An indexing plunger slides in a bore along the top of a grinding head. The operator needs a small lever to draw it back and park it.

Measure from the plunger's axis. The plunger is 5.96 mm in diameter and has a radial hole through it: a plain 3 mm mouth, 2.2 mm deep at the top, then M3 thread to the far side. The lever must not stick out there, since the plunger runs close in its bore.

Above, the lever passes through an L-shaped slot, 4 mm wide, in a flat rail whose top is 6 mm above the axis. It travels 10 mm along the slot, then leans 45° sideways into the short leg to park. Whatever the fingers hold must clear the rail in both positions. Nothing limits the height.

The plunger's spring resists with about 7 N, but allow for a careless 30 N sideways at the tip. Hands are oily and the air is full of grit. Quantity: 500 a year.

The slot and the plunger's hole allow only a thin stem, while fingers want something thicker. So the lever is a 3 mm stem with a 5 mm grip, turned in one piece and blackened.

Bending is worst where the stem leaves the plunger, 23.5 mm below the tip. A push of 30 N gives 705 N mm there. On the plain 3 mm stem, with a section modulus of 2.65 mm³, that is 266 MPa. On an M3 thread root of 2.39 mm it would be about 530. The thread is therefore only 3.5 mm long, and the plain stem stands 2 mm deep in the mouth of the hole. Quenched and tempered 42CrMo4 carries this with a margin.

The lower end stops about 0.5 mm short of the plunger's far side, so it cannot scrape the bore. The grip starts 12 mm above the axis. Leaned over by 45°, its chamfered lower edge still clears the rail by 1 mm. The grip is 14.5 mm long, enough for a fingertip and thumb, and its end is rounded.

The model, in CadQuery:

```python
"""Plunger lever. Its origin is its lower end, 2.5 mm below the plunger's axis; z runs up to the grip."""

import cadquery as cq

LEVER_D, LEVER_STEM, LEVER_L = 5, 14.5, 29

result = (
    cq.Workplane("XY")
    .circle(3 / 2)  # M3 on the lowest 3.5 mm, plain above
    .extrude(LEVER_STEM)
    .faces("<Z")
    .chamfer(0.5)
    .union(
        cq.Workplane("XY", origin=(0, 0, LEVER_STEM))
        .circle(LEVER_D / 2)
        .extrude(LEVER_L - LEVER_STEM)
        .faces(">Z")
        .fillet(1.5)
        .faces("<Z")
        .chamfer(0.5)
    )
)
```
